- Job: the soft base on the back of a force-feedback glove. It joins four finger strips to a stiff frame and lies against the hand. 10 a year.
- Datum: x = 0 at the frame's front edge, y = 0 on the centre line, z = 0 on the glove. Fingers point to −x.
- Frame: underside at z = 2, from x = 0 to 70, 82 mm wide in front and tapering 7° a side. Its window runs from x = 12 to 58.
- Finger heels: 16 wide, 3 deep, 7 high from z = 0, with a wedge 3.5 deep behind (11 to 8 wide). Their mouths lie at (−16.5, −31.4), (−18.5, −7.6), (−14.5, 14.1) and (−11.6, 34.7), turned +3, −3, −9 and −15°. They are bonded with 0.5 mm of adhesive.
- A stiff wall, 73 long, stands on x = −2.5 to 0 and leans forward above z = 8.5 to x = −8 at z = 13.
- Hand strap: 15 × 1, from x = 40 to 55, under the frame.
- Thrust: 16.7 N per finger, 60 N at worst.

The plate has to follow a moving hand and still take 60 N from each finger, so it is soft where it lies on the glove and thick where the fingers push. I cast it in silicone, in one cavity under a flat lid that carries the cores of the four rebates. The rebates are open below, so those cores draw straight out.

The sheet is 2 mm thick, with a window that follows the frame's and leaves a 5.5 mm rim under its flange. At the knuckles a stub rises to 13 mm. Its back is cut to the stiff wall's shape, so the fingers' thrust passes through rubber into that wall.

Each rebate is 0.5 mm larger than its heel, for the adhesive. A pad 9 mm long and 9.5 mm high lies over it, so that about 2 mm of silicone covers the 7.5 mm high pocket even where the stub is lower. The pad is 21 mm wide and the pocket 17 mm, which leaves 2 mm of silicone a side. A pad only as wide as the 16 mm heel would leave the pocket open at both sides in front of the stub: the adhesive would find no wall beside the heel, and the core would be 1 mm too wide for the pad's cavity.

A groove 1 mm deep lets the strap lie flush, so the frame sits flat.

CAD program (CadQuery, mm):

```python
"""Back plate."""

import math
import cadquery as cq

PLAY = 0.25  # clearance in the seats of printed, moulded and laser-cut pieces
GAP = 5
HEEL, HEEL_HEIGHT = 3, 7  # a finger's heel takes the thrust, in a rebate that is open below
TENON, TENON_WIDTH, TENON_TIP, BOND = 3.5, 11, 8, 0.5  # a wedge behind the heel centres it; the thickness of the adhesive
BLOCK_WIDTH = 16
FAN, FAN_MIDDLE = 6, 6
FINGERS = {name: (root, FAN_MIDDLE + k * FAN) for name, k, root in (
    ("index", -1.5, (-19, -31.5)),
    ("middle", -0.5, (-21, -7.5)),
    ("ring", 0.5, (-17, 14.5)),
    ("little", 1.5, (-14, 35.3)))}
PLATE, PLATE_END, PLATE_HALF, PLATE_TAPER = 2, 77, 41, 7
STUB = [(-41, -9, -5, 5), (-37, -14, -7, 10), (-30, -15.5, -6.5, 13), (-20, -15.5, -6.5, 13), (-10, -15, -6.5, 13),
        (0, -14.5, -6, 13), (10, -13.5, -6, 13), (20, -12.3, -5.5, 13), (31, -11.2, -4.5, 13), (37, -9, -3.5, 11), (41, -6, -2, 6)]
STUB_TOP, STUB_R = 13, 1.5
APRON, APRON_WIDTH, APRON_HEIGHT = 9, 21, 9.5  # a pad at the stub's foot over each rebate, with 2 mm of silicone a side
BAR_WIDTH = 6
BAR_HEIGHT = 6.5
STRIP_WIDTH = 4.5
WINDOW_R = 6
PLATE_RIM = 5.5  # the plate reaches this far under the flange
FRAME_TOP = PLATE + BAR_HEIGHT
WRIST_BAR_X = 64
WALL = 2.5
WALL_HALF = 36.5
WALL_LEAN = 5.5
WALL_CREST = 2.5
STRAP_X, STRAP_WIDTH, STRAP = 40, 15, 1
STRAP_Z = PLATE - STRAP


def edge_y(x):
    """Half the width of the plate and the frame."""
    return PLATE_HALF - x * math.tan(math.radians(PLATE_TAPER))


def mouth_place(name):
    """The mouth of a finger's rebate in the plate, with x pointing into it."""
    (x, y), fan = FINGERS[name]
    return cq.Location((x, y, 0), (0, 0, 1), -fan) * cq.Location((GAP / 2, 0, 0))


def heel_rebate(play):
    """The rebate of a finger's heel with its tenon, from the mouth at x = 0."""
    half, root, tip, back, end = (size + play for size in (BLOCK_WIDTH / 2, TENON_WIDTH / 2, TENON_TIP / 2, HEEL, HEEL + TENON))
    return (
        cq.Workplane("XY")
        .polyline([(0, -half), (back, -half), (back, -root), (end, -tip), (end, tip), (back, root), (back, half), (0, half)])
        .close()
        .extrude(HEEL_HEIGHT + play)
    )


def plate_outline(x0, x1, inset=0.0):
    y0, y1 = edge_y(x0) - inset, edge_y(x1) - inset
    return cq.Workplane("XY").polyline([(x0, -y0), (x1, -y1), (x1, y1), (x0, y0)]).close()


def window(border):
    outline = plate_outline(BAR_WIDTH + border, WRIST_BAR_X - border, STRIP_WIDTH + border)
    return outline.extrude(PLATE).edges("|Z").fillet(WINDOW_R)


def stub_section(y, front, back, top):
    points = [(front, -1), (0, -1), (0, top / 2), (back, top), (front, top)]
    face = cq.Face.makeFromWires(cq.Wire.makePolygon([cq.Vector(*p) for p in points], close=True))
    corners = [v for v in face.Vertices() if v.Y > top - 0.01]
    section = face.fillet2D(STUB_R, corners)
    return section.moved(cq.Plane.named("XZ", (0, y, 0)).location).outerWire()


WALL_FRONT = [(-WALL_LEAN - WALL_CREST, STUB_TOP), (-WALL, FRAME_TOP), (-WALL, PLATE)]

apron = (
    cq.Workplane("XY")
    .box(APRON, APRON_WIDTH, APRON_HEIGHT, centered=(False, True, False))
    .faces(">Z")
    .edges()
    .fillet(STUB_R)
)
rebate = heel_rebate(BOND)

# the stub, cut off level with the plate's underside
plate = cq.Workplane(obj=cq.Solid.makeLoft([stub_section(*row) for row in STUB]))
below = cq.Workplane("XY").box(100, 100, 10, centered=(True, True, False)).translate((0, 0, -10))
plate = plate.cut(below)
for name in FINGERS:
    plate = plate.union(apron.val().moved(mouth_place(name)))

# room for the frame's wall
wall = (
    cq.Workplane("XZ")
    .polyline([(1, PLATE), (1, 2 * STUB_TOP), (WALL_FRONT[0][0], 2 * STUB_TOP), *WALL_FRONT])
    .close()
    .extrude(WALL_HALF + PLAY, both=True)
)
plate = plate.cut(wall)

plate = plate.union(plate_outline(-2, PLATE_END).extrude(PLATE).cut(window(PLATE_RIM)))

strap = (
    cq.Workplane("XY")
    .box(STRAP_WIDTH, 2 * PLATE_HALF, PLATE, centered=(False, True, False))
    .translate((STRAP_X, 0, STRAP_Z))
)
plate = plate.cut(strap)
for name in FINGERS:
    plate = plate.cut(rebate.val().moved(mouth_place(name)))

result = plate
```
